A plug-in box takes its protective earth from two tabs on the trunking. A pair of these spring contacts grips each tab, one from either side. Sizes are from the tab's middle plane and, backward, from the outside of the box's back.

- Tab: 6 mm thick; its end is 10 mm behind the back when the box is home.
- Earth must touch first and part last. The phase contacts overlap their bars by 9 mm, and a crooked box can cost 7 mm, so earth should overlap by more than 16 mm.
- Each contact presses with 60 to 200 N, also after years in a warm box.
- It is bolted to a flat copper bar whose rear face is 1.2 mm in front of the back's outside, by an M8 bolt 22 mm from the middle plane.
- It passes through a window 27 mm wide that reaches 35 mm from the middle plane.
- Fault current: 30 kA peak, shared by four.
- 8,000 a year.

Contact and spring are one strip here, 25 x 2 mm, so the fault current crosses no extra joint. Four together give 200 mm² of copper alloy.

- **Reach:** the contact point lies 31 mm behind the back, so it overlaps the tab by 21 mm and leads the phases by 12 mm.
- **Force:** as formed, a pair stands 4 mm open. The 6 mm tab bends each jaw out by 1 mm, which gives about 100 N.
- **Material:** that force bends the root with 100 N x 32 mm / 16.7 mm³ = 190 MPa. Plain copper would slowly relax at that stress in a warm box. CuCr1Zr keeps its spring and still conducts well.
- **Mouth:** the last 7 mm flare out by 35 degrees and catch a tab that is up to 2.7 mm off centre.
- **Foot:** it ends 34 mm from the middle plane, within the window, with an 8.5 mm hole for the bolt.

The blank is laser cut and then bent, with inside radii of 4 mm, twice the thickness. Tin keeps the joint and the contact from tarnishing.

CAD program (CadQuery, mm):

```python
"""Earth jaw. Two grip a tab with 100 N each. They wipe 21, the phase jaws 9, so they touch first and part last however the box tilts.

The origin is in the tab's middle plane, on the rear face of the copper bar, 1.2 in front of the back's outside. y runs backward.
"""

from math import cos, radians, sin
import cadquery as cq

PLATE = 2
FLARE = 35
FLARE_L = 7
EARTH_W = 25
EARTH_SPAN = 44
EARTH_FOOT = 34
EARTH_NIP = (1.7, 34)


def toward(point, length, angle):
    return point[0] + length * cos(radians(angle)), point[1] + length * sin(radians(angle))


def inner(a, b, c, t):
    """Corner at b of the line a, b, c, which turns left, moved left by t."""
    a, b, c = cq.Vector(*a), cq.Vector(*b), cq.Vector(*c)
    u, v = (b - a).normalized(), (c - b).normalized()
    corner = b + (v - u) * (t / u.cross(v).z)
    return corner.x, corner.y


def bent(points, t, r, width):
    """Sheet that lies left of the line through points, with bends of inside radius r."""
    outside = points[1:-1]
    inside = [inner(a, b, c, t) for a, b, c in zip(points, points[1:], points[2:])]
    start = toward(points[0], t, -FLARE)
    end = (points[-1][0], points[-1][1] + t)
    sheet = (
        cq.Workplane("XY", origin=(0, 0, -width / 2))
        .polyline(points + [end] + inside[::-1] + [start])
        .close()
        .extrude(width)
    )
    for corners, radius in ((outside, r + t), (inside, r)):
        for x, y in corners:
            sheet = sheet.edges(cq.selectors.NearestToPointSelector((x, y, 0))).fillet(radius)
    return sheet


line = [toward(EARTH_NIP, FLARE_L, 90 - FLARE), EARTH_NIP, (7, 0), (EARTH_FOOT, 0)]
hole = cq.Workplane("XZ").center(EARTH_SPAN / 2, 0).circle(8.5 / 2).extrude(12, both=True)
jaw = bent(line, PLATE, 2 * PLATE, EARTH_W).cut(hole)

result = jaw
```
